- A pool robot's brushes and tracks stop 187 mm from its middle plane. This piece sweeps dirt from the strip of floor beyond them, at one rear corner, and gives way against walls and steps.
- Datum: floor under the robot's middle; x along travel, y outward, z up, in mm.
- It sits on a side cover's rounded nose, which runs from x -179, y 210 to x -203, y 194. Below z 37 the cover leans inward, by 24° from the vertical, and it ends at z 23.
- Two holes go through the nose along y, at x -189, z 28 and 36. They taper from 3.7 in front to 3.6 at the back. The cover is about 7.5 thick there, and its back is reachable only before the cover goes on.
- Must be replaceable by hand once the cover is off.
- Chlorinated or salt water, and sun.
- Quantity: 20,000 a year.

The piece must bend at every wall and spring back for years in chlorine and sun, so it is EPDM, pressed in a rubber mould.

- A web lies on the cover's nose. Its back is cut to the nose's own surface, so it can't rock. It is about 25 mm wide at the top and narrows to 6 mm at the foot.
- Two upright blades, 2.6 mm thick with 6.6 mm between them, stand out from the web. One reaches 1 mm below floor level, so that it bears on the floor; the other ends 8 mm above the floor and further out. The lower blade's foot runs inward under the cover, and sweeps from y 192 to 218. Without that foot, the blade would be near the floor only from y 213, while the strip starts at 187. The foot's inner end stays below z 8. Much higher, it would rub on the track wheel's flange, which turns out to y 191.6 and down to z 11. From there its top edge slopes up to the web, 3 mm or more clear of the flange, so that the foot doesn't hang from the blade's tip alone. The 5 mm next to the track stay unswept, as room for the rubber to bend.
- Two stems of 3.5 mm with 4.9 mm barbs pull through the holes and grip behind the cover. Two stems keep the fin from turning, and need no screws.
- Each stem has a tail 3 mm thick that runs 20 mm past the barb. Without it, the stem would end 3 mm past the barb's shoulder, and the holes are about 7.5 mm deep, so nothing would show at the back to grip. With it, about 12 mm show before the barb enters the hole. The tails are pulled before the cover goes on, and cut off at the barb's end, because the track wheel's flange turns 4 mm behind it.
- Both stems start at y 207.5, inside the web. The nose slopes, and lies at up to y 206.9 across the upper stem: from 1 mm further in, that stem would stop up to 0.4 mm short of the web on one side, and a third of its section wouldn't be joined.
- The barbs are undercut, but rubber strips out of the mould, so no slides are needed.

CAD program (CadQuery, mm):

```python
"""Corner fin left, drawn as the mirror image of the front corner's fin.

The origin is on the floor, at x -191, y 203.5 from the brief's datum.
The blades point along -y, which is outward and turned 36 degrees toward the rear.
"""

import math
import cadquery as cq

PLATE_Y = 210
PLATE_RIM_Y = 194
PLATE_CREASE_Z = 37
PLATE_FOOT_Z = 15
PLATE_FACE = [(179, 0), (179, 55, 14), (88, 60, 48), (78, 133, 16), (0, 163, 6)]
PLATE_RIM = [(203, 0), (203, 72, 31), (108, 82, 26), (100, 151, 36), (0, 186, 30)]
FIN = cq.Location((191, -203.5, 0), (0, 0, 1), 36)  # place of the front corner's fin on the robot, where -y is outward
FIN_STEMS, FIN_SEAT_Y = [(189, 28), (189, 36)], 198.5

SIDE = "XZ"
END = "YZ"


def contour(plane, height, corners):
    """A closed outline through corners (x, y) or (x, y, radius), at a height above the plane."""
    points = [cq.Vector(c[0], c[1]) for c in corners]
    outline = cq.Workplane(plane).workplane(offset=height)
    for k, corner in enumerate(corners):
        tip = points[k]
        a = (tip - points[k - 1]).normalized()
        b = (points[(k + 1) % len(points)] - tip).normalized()
        turn = a.getAngle(b)
        radius = corner[2] if len(corner) == 3 else 0
        start = tip - a * (radius * math.tan(turn / 2))
        outline = outline.lineTo(start.x, start.y) if k else outline.moveTo(start.x, start.y)
        if radius:
            middle = tip + (b - a).normalized() * (radius / math.cos(turn / 2) - radius)
            end = tip + b * (radius * math.tan(turn / 2))
            outline = outline.threePointArc((middle.x, middle.y), (end.x, end.y))
    return outline.close()


def both(half):
    """A symmetric outline from its right half."""
    return list(half) + [(-c[0], *c[1:]) for c in reversed(half) if c[0]]


def slab(plane, corners, h0, h1):
    """An outline extruded square from height h0 to h1."""
    return contour(plane, h0, corners).extrude(h1 - h0)


def barbed_stem(d, grip):
    """A rubber stem from z = 0 up, with a tail that pulls it through a hole and is then cut off at the barb."""
    return (
        cq.Workplane("XZ")
        .polyline([
            (0, -0.5), (d / 2, -0.5), (d / 2, grip), (d / 2 + 0.7, grip),
            (d / 2 + 0.7, grip + 0.6), (1.5, grip + 3), (1.5, grip + 23), (0, grip + 23),
        ])
        .close()
        .revolve(360, (0, 0), (0, 1))
    )


def plate_body():
    """The bell of a side plate: flat face, rounded bevel, and the bevel below the crease."""
    sections = []
    for t, y in [(0, PLATE_Y), (0.5, 205.5), (0.86, 200), (1, PLATE_RIM_Y)]:
        half = [tuple(a + t * (b - a) for a, b in zip(face, rim)) for face, rim in zip(PLATE_FACE, PLATE_RIM)]
        sections.append(contour(SIDE, y, both(half)).val())
    crown = cq.Workplane(obj=cq.Solid.makeLoft(sections))
    drop = PLATE_CREASE_Z - PLATE_FOOT_Z
    bevel = [(-PLATE_Y - 10, PLATE_CREASE_Z + drop), (-PLATE_Y + 20, PLATE_CREASE_Z - 2 * drop), (-240, PLATE_CREASE_Z - 2 * drop)]
    return crown.cut(slab(END, bevel, -220, 220))


def make_corner_fin_right():
    """A rubber web with two blades; it lies on the side plate's nose, and its stems snap through."""
    to_fin = FIN.inverse
    web = [(3.5, 40.5), (-3.2, 40.5), (-4.5, 25), (-11, 9), (-8.5, 8), (-1, 23.2), (3.5, 23.2)]
    fin = slab(END, web, -13, 13).intersect(slab(SIDE, both([(3, 8), (12.5, 40.5)]), -5, 15))
    fin = fin.union(slab(END, [(-1, 40), (-5, 40), (-18, 11, 1), (-15, 7, 1), (-2, 23.5)], 3.3, 5.9))  # the higher blade

    nose = slab(SIDE, [(150, 0), (220, 0), (220, 60), (150, 60)], 150, PLATE_RIM_Y + 1.5)
    fin = fin.cut(plate_body().val().moved(to_fin)).cut(nose.val().moved(to_fin))

    # the lower blade bears on the floor; its foot runs in under the cover, which ends above it, and stops 5 mm from the track
    fin = fin.union(slab(END, [(-2.5, 40), (-5, 40), (-14, -1, 1), (16.6, -1), (16.6, 8), (-1, 24)], -5.9, -3.3))

    stem = barbed_stem(3.5, 207 - FIN_SEAT_Y).val()
    for x, z in FIN_STEMS:  # they start inside the web
        fin = fin.union(stem.moved(to_fin * cq.Location((x, -207, z), (1, 0, 0), -90)))
    return fin


result = make_corner_fin_right().mirror("YZ")
```
